One pole of a finger-safe terminal row, 80,000 a year, set at 7.5 mm pitch on a plastic rail. Take y outwards from the rail's face and z upwards from 107 mm above the mounting plate. The rail's band runs from z = 8.3 to 18.3, with pockets 6.1 mm wide and 3.5 mm deep behind a 1.2 mm wall. Inside go a 1.2 mm thick current bar, its clamping face at z = 19, and a cage 5.6 x 6 mm that travels 4 mm on an upright M2.5 screw at y = 6.7, whose 5 mm head tops out at z = 30.3. A winding lead is soldered to the bar from the side. Field wires of 0.5 to 4 mm² enter along y and may be pulled with 60 N; a marking tag with clips 5 mm apart over their outer faces sits on top.

The clamp must be loaded and the lead soldered, yet nothing live may be touched. I make the pole a slice, 7.4 mm wide and open on one side, which the next slice closes. The last slice of a row has no such neighbour, so a 0.8 mm end plate must be welded over its open side. PA6 V0 without glass lets the latch bend, and the open side lets the mould form the chamber without loose cores.

The latch hooks over the band and catches under it by about 0.5 mm, with some 2% strain on the way in. Two dovetails tie each slice to the next.

The wire's mouth is 5.2 x 10 mm, too narrow for a finger, and funnels to a 3.6 x 4.2 mm throat. The throat's roof lies 0.2 mm above the clamping face, so the wire meets metal. A 4.5 mm hole passes the driver but keeps the 5 mm head in. The shaft's front and back walls stop the cage turning. Walls are mostly 0.8 to 1.1 mm.

CAD program (CadQuery, mm):

```python
"""Terminal housing."""

import cadquery as cq
from math import atan2, cos, radians, sin, tan

DRAFT, PLAY, FIT = 0.5, 0.1, 0.2
FOOT_H = 6
LEG = 25
LINER_T = 0.3
BOBBIN_H = 74
BOBBIN_Z = FOOT_H + LEG + LINER_T
PITCH = 7.5
RIB_Y = 50.8
BAND_Y = 52
BAND_Z, BAND_H = 10, 10
TERM_Z, TERM_W, TERM_D, TERM_H, TERM_WALL, TERM_EDGE = 107, 7.4, 22, 33.5, 1.1, 0.4
HEEL_Z, LEDGE_Z, CROWN_D, SLANT, BROW_H = 2.5, 25.8, 10.5, 40, 0.9
MOUTH_W, MOUTH_H, MOUTH_Z, MOUTH_D = 5.2, 10, 13, 3.5
THROAT_W, THROAT_H, THROAT_Z, THROAT_Y = 3.6, 4.2, 15, 12.7  # passes gauges A4 and B4 of IEC 60947-1; its roof lies above the bar's face
WELL_W, WELL_R, DRIVER_HOLE = 5.4, 1.5, 4.5  # the hole passes a size 1 cross driver but not the head
SOCKET_W, SOCKET_Y, SOCKET_Z = 5, (12.7, 18.4), 24
GUIDE_T = 0.8  # ribs that lead the tag's clips to their windows
DOVETAILS = [(11.1, 30), (20.1, 23.7)]  # y and z of their lower ends
DOVETAIL_NECK, DOVETAIL_HEAD, DOVETAIL_D, DOVETAIL_H, DOVETAIL_PLAY, DOVETAIL_DRAFT = 1.1, 1.9, 0.9, 2, 0.03, 1.5
PIP_D, PIP_H, PIP_Z = 1.2, 0.2, (25, 27.5)
LATCH_W, LATCH_ROOT, LATCH_T, LATCH_BARB, LATCH_NOSE, HOOK_T = 5.8, 3.2, 2.1, 0.6, 3, 3.5  # fills its pocket
CRADLE_T = 1.5
HOOK_Z = BOBBIN_Z + BOBBIN_H + BAND_Z + BAND_H - TERM_Z
TAG_Y = 14.3
TAG_Z = TERM_H - (TAG_Y - CROWN_D) * tan(radians(SLANT))
CLIP_W = 3
CLIP_L = 5
SCREW_L = 8
HEAD_D = 5
HEAD_H = 2.1
CAGE_W = 5.6
CAGE_L = 6
CAGE_T = 1
STROKE = 4
CLAMP_Y, CLAMP_Z = 6.7, THROAT_Z + STROKE  # screw axis; underside of the bar
BAR_T, BAR_R, BAR_W, TONGUE_Y, TIP_L, TIP_RISE, BED_PLAY = 1.2, 1.2, 3, 10.5, 2.4, 45, 0.15
WING_GRIP = 0.04
CRUSH_D = 1
RUN_Z = 7.5
FORK_Y = 16.7
FORK_L = 5.2
CAGE_H = STROKE + BAR_T
CHAMBER_TOP = CLAMP_Z + BAR_T + SCREW_L + HEAD_H + 2 * FIT
_back, _tongue = TERM_WALL + BED_PLAY + BAR_T / 2, CLAMP_Z + BAR_T / 2
WING_Z = (_tongue + RUN_Z) / 2
_flap = CAGE_H + CAGE_T / 2
_roof = _flap + CAGE_T + FIT


def both_sides(half):
    """A symmetric outline from its right half."""
    return [*half, *[(-x, y) for x, y in reversed(half)]]


def facing_down(z):
    return cq.Workplane(cq.Plane(origin=(0, 0, z), xDir=(-1, 0, 0), normal=(0, 0, -1)))


def drawn_in(points, amount):
    """A counterclockwise outline with its edges moved inward and its corners kept sharp."""
    moved = []
    for (x0, y0), (x, y), (x1, y1) in zip(points[-1:] + points[:-1], points, points[1:] + points[:1]):
        before, after = atan2(y - y0, x - x0), atan2(y1 - y, x1 - x)
        reach, along = amount / cos((after - before) / 2), (before + after) / 2
        moved.append((x - reach * sin(along), y + reach * cos(along)))
    return moved


def drafted(plane, points, depth, draft=DRAFT):
    """A prism on a counterclockwise outline that narrows away from the workplane."""
    far_end = drawn_in(points, abs(depth) * tan(radians(draft)))
    return (plane.polyline(points).close()
            .workplane(offset=depth).polyline(far_end).close()
            .loft(ruled=True))


def strip_section(plane, play):
    """Section of the bent bar, with play all around."""
    half, bend, rise = BAR_T / 2 + play, BAR_R + BAR_T / 2, radians(TIP_RISE)
    inner, outer = bend - half, bend + half
    bend_y, bend_z = TONGUE_Y - bend * tan(rise / 2), _tongue + bend  # centre of the tongue's bend
    tip_y, tip_z = TONGUE_Y + (TIP_L + play) * cos(rise), _tongue + (TIP_L + play) * sin(rise)
    end = FORK_Y + FORK_L / 2 + play
    return (plane.moveTo(end, RUN_Z - half)
            .lineTo(_back + bend, RUN_Z - half)
            .tangentArcPoint((_back - half, RUN_Z + bend), relative=False)
            .lineTo(_back - half, _tongue - bend)
            .tangentArcPoint((_back + bend, _tongue + half), relative=False)
            .lineTo(bend_y, _tongue + half)
            .tangentArcPoint((bend_y + inner * sin(rise), bend_z - inner * cos(rise)), relative=False)
            .lineTo(tip_y - half * sin(rise), tip_z + half * cos(rise))
            .lineTo(tip_y + half * sin(rise), tip_z - half * cos(rise))
            .lineTo(bend_y + outer * sin(rise), bend_z - outer * cos(rise))
            .tangentArcPoint((bend_y, _tongue - half), relative=False)
            .lineTo(_back + bend, _tongue - half)
            .tangentArcPoint((_back + half, _tongue - bend), relative=False)
            .lineTo(_back + half, RUN_Z + bend)
            .tangentArcPoint((_back + bend, RUN_Z + half), relative=False)
            .lineTo(end, RUN_Z + half)
            .close())


def chamber():
    """What is open to the housing's side: the bar's bed, the cage's shaft and the skirt."""
    depth = (TERM_W + CAGE_W) / 2 + PLAY
    shaft, head = (CAGE_L + FIT + PLAY) / 2, (HEAD_D + FIT + PLAY) / 2
    low, high = RUN_Z + BAR_T / 2 + BED_PLAY + TERM_WALL, CLAMP_Z + _roof + CAGE_T
    lip, sill = THROAT_Y - TERM_WALL, MOUTH_Z - TERM_WALL
    cradle = RUN_Z - BAR_T / 2 - BED_PLAY - CRADLE_T

    def side():
        return cq.Workplane("YZ", origin=(TERM_W / 2, 0, 0))

    # the tongue's tip lies on a shelf above the wire, the bar's back in a slot
    bed_depth = (TERM_W + BAR_W) / 2 + PLAY
    bed = strip_section(side(), BED_PLAY).workplane(offset=-bed_depth)
    room = strip_section(bed, BED_PLAY - bed_depth * tan(radians(DRAFT))).loft(ruled=True)

    # the shaft's own front and back walls take the cage's torque
    shaft_outline = [
        (CLAMP_Y - shaft, low), (lip, low), (lip, CLAMP_Z + BAR_T), (CLAMP_Y + shaft, CLAMP_Z + BAR_T),
        (CLAMP_Y + shaft, high), (CLAMP_Y + head, high), (CLAMP_Y + head, CHAMBER_TOP),
        (CLAMP_Y - head, CHAMBER_TOP), (CLAMP_Y - head, high), (CLAMP_Y - shaft, high),
        (CLAMP_Y - shaft, _tongue), (_back, CLAMP_Z - BAR_R / 2),
        (_back, THROAT_Z - FIT), (CLAMP_Y - shaft, THROAT_Z - FIT)]
    # cores out the wall behind the screw's head
    core_end = CLAMP_Y - head - TERM_WALL
    core_outline = [(TERM_WALL, high), (core_end, high), (core_end, CHAMBER_TOP), (TERM_WALL, CHAMBER_TOP)]
    skirt_outline = [
        (TERM_WALL, -1), (TERM_D - TERM_WALL, -1), (TERM_D - TERM_WALL, sill), (TERM_D - MOUTH_D, sill),
        (THROAT_Y, THROAT_Z - TERM_WALL), (THROAT_Y, RUN_Z), (CLAMP_Y + shaft, RUN_Z), (CLAMP_Y + shaft, cradle),
        (TERM_WALL, cradle)]
    for outline in shaft_outline, core_outline, skirt_outline:
        room = room.union(drafted(side(), outline, -depth))

    crush_ribs = (cq.Workplane("YZ", origin=(TERM_W / 2 - CRUSH_D, _back, WING_Z))
                  .rarray(BAR_T - 2 * WING_GRIP + CRUSH_D, 1, 2, 1)
                  .circle(CRUSH_D / 2)
                  .extrude(-depth))
    return room.cut(crush_ribs)


def wells():
    """What is open to the housing's top: the screwdriver's well and the tag's socket."""
    well = (facing_down(TERM_H).center(0, CROWN_D / 2)
            .placeSketch(cq.Sketch().rect(WELL_W, CROWN_D - 2 * TERM_WALL).vertices().fillet(WELL_R))
            .extrude(TERM_H - CHAMBER_TOP - TERM_WALL, taper=DRAFT))
    driver_hole = (cq.Workplane("XY", origin=(0, CLAMP_Y, CHAMBER_TOP))
                   .circle(DRIVER_HOLE / 2)
                   .extrude(2 * TERM_WALL, both=True))
    wall, guide = (SOCKET_W + FIT) / 2, TAG_Y + CLIP_W / 2 + PLAY
    socket = drafted(
        facing_down(TERM_H),
        both_sides([(wall, SOCKET_Y[0]), (wall, guide), (wall - GUIDE_T, guide),
                    (wall - GUIDE_T, guide + GUIDE_T), (wall, guide + GUIDE_T), (wall, SOCKET_Y[1])]),
        TERM_H - SOCKET_Z)
    return well.union(driver_hole).union(socket)


def funnel():
    """The field wire's way in."""
    stations = [(TERM_D, MOUTH_W, MOUTH_Z, MOUTH_H),  # y, width, sill, height
                (TERM_D - MOUTH_D, MOUTH_W - 2 * PLAY, MOUTH_Z + PLAY, MOUTH_H - 2 * PLAY),
                (THROAT_Y, THROAT_W, THROAT_Z, THROAT_H), (CLAMP_Y, THROAT_W, THROAT_Z, THROAT_H)]
    plan = (cq.Workplane("XY")
            .polyline(both_sides([(width / 2, y) for y, width, *_ in stations[::-1]])).close()
            .extrude(TERM_H))
    return (cq.Workplane("YZ")
            .polyline([(y, z + height) for y, _, z, height in stations] + [(y, z) for y, _, z, _ in stations[::-1]])
            .close()
            .extrude(MOUTH_W, both=True)
            .intersect(plan))


def slice_outline():
    slant_end = CROWN_D + (TERM_H - LEDGE_Z) / tan(radians(SLANT))
    heel = atan2(HEEL_Z, TERM_D)
    return [(0, HEEL_Z),
            (TERM_D - TERM_EDGE * cos(heel), TERM_EDGE * sin(heel)), (TERM_D, TERM_EDGE),
            (TERM_D, LEDGE_Z - TERM_EDGE), (TERM_D - TERM_EDGE, LEDGE_Z),
            (slant_end, LEDGE_Z), (CROWN_D, TERM_H), (0, TERM_H)]


def dovetail(play):
    """Plan of a tongue that stands out from the housing's closed side."""
    plan = both_sides([(DOVETAIL_NECK / 2 + play, 0), (DOVETAIL_HEAD / 2 + play, DOVETAIL_D + play)])
    return [(-y, x) for x, y in plan]


face, catch = RIB_Y - BAND_Y - FIT, HOOK_Z - BAND_H - FIT

housing = (drafted(cq.Workplane("YZ"), slice_outline(), TERM_W / 2)
           .union(drafted(cq.Workplane("YZ"), slice_outline(), -TERM_W / 2)))
housing = housing.faces("<X or >X").edges(">Z").chamfer(TERM_EDGE)

# brow between well and tag
brow = cq.Workplane("XY", origin=(0, CROWN_D - TERM_WALL / 2, TERM_H)).box(WELL_W, TERM_WALL, 2 * BROW_H)
housing = housing.union(brow).edges(">Z").fillet(TERM_EDGE)

# the latch reaches over the rail's band and catches under it
latch = (cq.Workplane("YZ")
         .polyline([(TERM_WALL, HOOK_Z), (TERM_WALL, HOOK_Z + HOOK_T), (face - LATCH_ROOT, HOOK_Z + HOOK_T),
                    (face - LATCH_ROOT, HOOK_Z), (face - LATCH_T, catch - LATCH_NOSE),
                    (face - LATCH_T / 3, catch - LATCH_NOSE), (face + LATCH_BARB, catch), (face, catch),
                    (face, HOOK_Z)])
         .close()
         .extrude(LATCH_W / 2, both=True))
housing = housing.union(latch)

for room in chamber(), wells(), funnel():
    housing = housing.cut(room)

# windows for the tag's barbs
windows = (cq.Workplane("YZ", origin=(0, TAG_Y, SOCKET_Z))
           .box(CLIP_W + FIT, TAG_Z - CLIP_L + FIT - SOCKET_Z, 2 * TERM_W, centered=(True, False, True)))
housing = housing.cut(windows)

for y, z in DOVETAILS:
    tongue = cq.Workplane("XY", origin=(-TERM_W / 2, y, z)).polyline(dovetail(0)).close().extrude(DOVETAIL_H)
    housing = housing.union(tongue)
for y, z in DOVETAILS:  # grooves for the next slice, open upward
    groove = drafted(cq.Workplane("XY", origin=(PITCH - TERM_W / 2, y, z - PLAY)),
                     dovetail(DOVETAIL_PLAY), 2 * DOVETAIL_H, -DOVETAIL_DRAFT)
    housing = housing.cut(groove)

pips = (cq.Workplane("XZ")
        .pushPoints([(0, z) for z in PIP_Z])
        .circle(PIP_D / 2)
        .extrude(PIP_H, both=True))
housing = housing.union(pips)

result = housing
```
